The owner of a garden machine turns and presses this to go through the menu, often with wet or gloved fingers.

Heights are from the console's face, on the encoder's axis.
- Encoder: 6 mm shaft with a flat, 4.5 mm across it, from 1 to 8.5 mm high. It turns endlessly with detents, and has a push switch with a short stroke.
- It must go on in one quick motion at assembly, and not come off in use.
- The nearest keys begin 25 mm from the axis.
- It should look like bright metal and stand out from the black console.
- Outdoors, sun and rain.
- 100,000 a year.

Bright metal at this volume means a plated moulding, and ABS is the plastic that chrome holds on best. The knob is 39 mm across its 60 fine ribs, which give wet fingers a grip and leave about 5 mm to the keys. Its lower edge stays 1.5 mm above the console, enough for the push stroke.

The D-shaped bore is 6.18 mm wide, easy on the shaft. Three small crush ribs in its upper 4 mm do the holding: they begin 3 mm above the mouth, so the knob is already in line when they bite. They take up the spread between shafts, which a plain tight bore wouldn't. The plating leaves the bore free, since 20 µm of metal would make the ribs hard and the fit uncertain.

A ring-shaped hollow between bore and rim keeps the top and the rim to about 2 mm. The hub round the bore is still too thick: 2.1 mm where it meets the 1.8 mm top, and 3.6 mm beside the flat, so the top would sink there and the chrome would show it. Before the mould is made, the hub must come down to a 1.1 mm wall that follows the D, with three 1 mm ribs from it to the rim, behind the crush ribs. Two mould halves form it all.

The part in FreeCAD (millimetres):

```python
"""Knob; the console's face lies at z = 12."""

import math
import FreeCAD as App
import Part
from FreeCAD import Vector


def rect(x, y, w, h, z):
    points = [Vector(x + i * w / 2, y + j * h / 2, z) for i, j in ((-1, -1), (1, -1), (1, 1), (-1, 1))]
    return Part.makePolygon(points + points[:1])


def tan(angle):
    return math.tan(math.radians(angle))


CONSOLE_H = 12
AXIS = Vector(0, 0, 1)


def pad(x, y, w, h, z0, z1, draft=1.0):
    """The rectangle at z0, drawn to z1 and narrowing by the draft."""
    inset = abs(z1 - z0) * tan(draft)
    return Part.makeLoft([rect(x, y, w, h, z0), rect(x, y, w - 2 * inset, h - 2 * inset, z1)], True, True)


def turned(profile):
    """A profile (r, z) revolved about the z axis."""
    points = [Vector(r, 0, z) for r, z in profile]
    return Part.Face(Part.makePolygon(points + points[:1])).revolve(Vector(0, 0, 0), AXIS, 360)


def d_shaft(d, flat, z0, z1, draft=0.0):
    """A round with one flat toward +x; flat is measured across."""
    inset = (z1 - z0) * tan(draft)
    x = flat - d / 2
    shaft = Part.makeCone(d / 2, d / 2 - inset, z1 - z0, Vector(0, 0, z0))
    side = Part.makePolygon([
        Vector(-d, -d, z0),
        Vector(x, -d, z0),
        Vector(x - inset, -d, z1),
        Vector(-d, -d, z1),
        Vector(-d, -d, z0),
    ])
    return shaft.common(Part.Face(side).extrude(Vector(0, 2 * d, 0)))


low, top = CONSOLE_H + 1.5, CONSOLE_H + 11

knob = turned([(0, low), (19, low), (18.8, top - 2.8), (15.5, top), (12.8, top), (12.4, top - 0.5), (0, top - 0.5)])
grip = pad(18.9, 0, 1.2, 1, low, top - 3.2)
knob = knob.multiFuse([grip.rotated(Vector(0, 0, 0), AXIS, 6 * k) for k in range(60)]).removeSplitter()
knob = knob.cut(turned([(4.9, low), (17, low), (16.8, top - 3.6), (15, top - 2.3), (5.1, top - 2.3)]))
knob = knob.cut(d_shaft(6.18, 4.68, low, top - 2.5, 0.55))  # 6 mm encoder shaft with a flat
# three crush ribs, 0.2 tight on the diameter, go on with about 70 N
ribs = [
    pad(r + 0.5, 0, 1, 0.6, top - 2.5, low + 3, 0.3).rotated(Vector(0, 0, 0), AXIS, angle)
    for r, angle in ((1.4, 0), (2.9, 120), (2.9, 240))
]
knob = knob.multiFuse(ribs).removeSplitter()

result = knob
Part.show(result)
```
